The inner end of each folding drone arm needs a fitting, 2,000 a year. Put the origin where the arm's axis crosses the joint face, x outward.

Outboard it takes a carbon tube, 50 mm outside and 46 inside. Inboard it turns 125° about an upright 8 mm pin at x = -34, y = 16, in a slot 24.2 mm high. The pin runs in two flanged bearings, 10 mm outside, with flanges 15 × 1 mm.

In flight the pin carries nothing. A threaded sleeve pulls the fitting against a round nose, 59.4 mm across at its face. The sleeve clears 59.8 mm, and behind x = 8 its lip closes to 54.9 mm. It must be able to slide back over the fitting to free the joint. Leads and a hose pass along the axis within y = ±14 outboard of the face, and below y = 6 beside the pin.

The rotor lifts 370 N, 618 mm out. Expect spray and dust.

The sleeve needs something to pull on, so a collar 59.4 mm across and 8 mm thick matches the nose's face. Behind it the body drops to 54.6 mm, which lets the sleeve's lip bear on the collar and slide back.

The tube goes into a cup, 50.3 mm in bore and 64 mm deep, with room for adhesive. Two 4.1 mm rivet holes back up the bond. At the cup's floor the bending is 370 N × 610 mm = 226 N m on 4,470 mm³, or 50 MPa. 6061-T6 carries that with a wide margin.

Cup and collar are turned in one chucking. Held by the collar, the joint face and the tongue are then milled, so the tube stands square to the face. The tongue is 22 mm thick, which with two 1 mm flanges leaves 0.2 mm in the slot. It is offset to the pin's side and starts at y = 7, so the leads pass beside it. A 30 mm throat lets them into the tube. At every fold the leads and hose rub on its edge at the joint face, and on the tongue's edge where its y = 7 side ends over the throat. Sharp edges there can cut them through, so both are rounded to 1 mm. The eye is reamed to 10 mm for the bearings.

The model, in FreeCAD:

```python
"""Knuckle."""

import math
import FreeCAD as App
import Part
from FreeCAD import Vector

PIN_AT = (-34, 16)
TONGUE_T = 22
TONGUE_R = 9
TONGUE_CORNER = 8
KNUCKLE_D, KNUCKLE_LENGTH, KNUCKLE_FLOOR, COLLAR_D, THROAT_D, BOND_GAP = 54.6, 72, 8, 59.4, 30, 0.3
RIVET_X = 39
RIVET_D = 4
BUSH = (10, 15, 1, 10)  # hinge bush: outside, flange, flange thickness, length
LEAD_EDGE_R = 1  # rounds the two edges on which leads and hose rub
TUBE_D = 50
X = Vector(1, 0, 0)
Z = Vector(0, 0, 1)


def rod(at, along, d, length):
    return Part.makeCylinder(d / 2, length, at, along)


def hole(at, along, d, depth, lead=1):
    return rod(at - along * lead, along, d, depth + lead)


CUP_R = (TUBE_D + BOND_GAP) / 2
KNUCKLE_OUTSIDE = [(KNUCKLE_D / 2 - 0.8, KNUCKLE_LENGTH), (KNUCKLE_D / 2, KNUCKLE_LENGTH - 2), (KNUCKLE_D / 2, KNUCKLE_FLOOR), (COLLAR_D / 2, KNUCKLE_FLOOR), (COLLAR_D / 2, 0)]
KNUCKLE_INSIDE = [(CUP_R + 0.6, KNUCKLE_LENGTH), (CUP_R, KNUCKLE_LENGTH - 0.6), (CUP_R, KNUCKLE_FLOOR), (THROAT_D / 2 + 2, KNUCKLE_FLOOR), (THROAT_D / 2, KNUCKLE_FLOOR - 2)]


def turned_body():
    """The solid of the (radius, length) profile about x, with the throat still closed."""
    r = LEAD_EDGE_R
    throat_r = THROAT_D / 2
    profile = [(throat_r, r), (0, r), (0, KNUCKLE_FLOOR - 2), *KNUCKLE_INSIDE[::-1], *KNUCKLE_OUTSIDE, (throat_r + r, 0)]
    points = [Vector(x, -radius, 0) for radius, x in profile]
    # the throat's edge at the joint face
    middle = Vector(r - r * math.sqrt(0.5), -(throat_r + r - r * math.sqrt(0.5)), 0)
    rounding = Part.Arc(points[-1], middle, points[0]).toShape()
    wire = Part.Wire([*Part.makePolygon(points).Edges, rounding])
    return Part.Face(wire).revolve(Vector(0, 0, 0), X, 360)


def knuckle_holes():
    eye = hole(Vector(*PIN_AT, TONGUE_T / 2), -Z, BUSH[0], TONGUE_T + 2)
    return [eye, *[hole(Vector(RIVET_X, 0, s * KNUCKLE_D / 2), Z * -s, RIVET_D + 0.1, 4) for s in (-1, 1)]]


def make_knuckle():
    root = 2 * LEAD_EDGE_R  # the tongue starts so far inside the collar, and fills the throat's rounding under itself
    tip = PIN_AT[0] - TONGUE_R
    tongue = Part.makeBox(root - tip, 2 * TONGUE_R, TONGUE_T, Vector(tip, PIN_AT[1] - TONGUE_R, -TONGUE_T / 2))
    corners = [e for e in tongue.Edges if abs(e.CenterOfMass.x - tip) < 1e-3 and abs(e.CenterOfMass.z) < 1e-3 and abs(e.Length - TONGUE_T) < 1e-3]
    tongue = tongue.makeFillet(TONGUE_CORNER, corners)

    # the throat runs on 1 mm into the tongue
    throat = rod(Vector(-1, 0, 0), X, THROAT_D, KNUCKLE_FLOOR)
    knuckle = turned_body().fuse(tongue).cut(throat)
    for cutter in knuckle_holes():
        knuckle = knuckle.cut(cutter)

    # the tongue's edge over the throat
    at = Vector(-1, PIN_AT[1] - TONGUE_R, 0)
    edge = [e for e in knuckle.Edges if e.CenterOfMass.distanceToPoint(at) < 1e-3]
    return knuckle.makeFillet(LEAD_EDGE_R, edge)


result = make_knuckle()
Part.show(result)
```
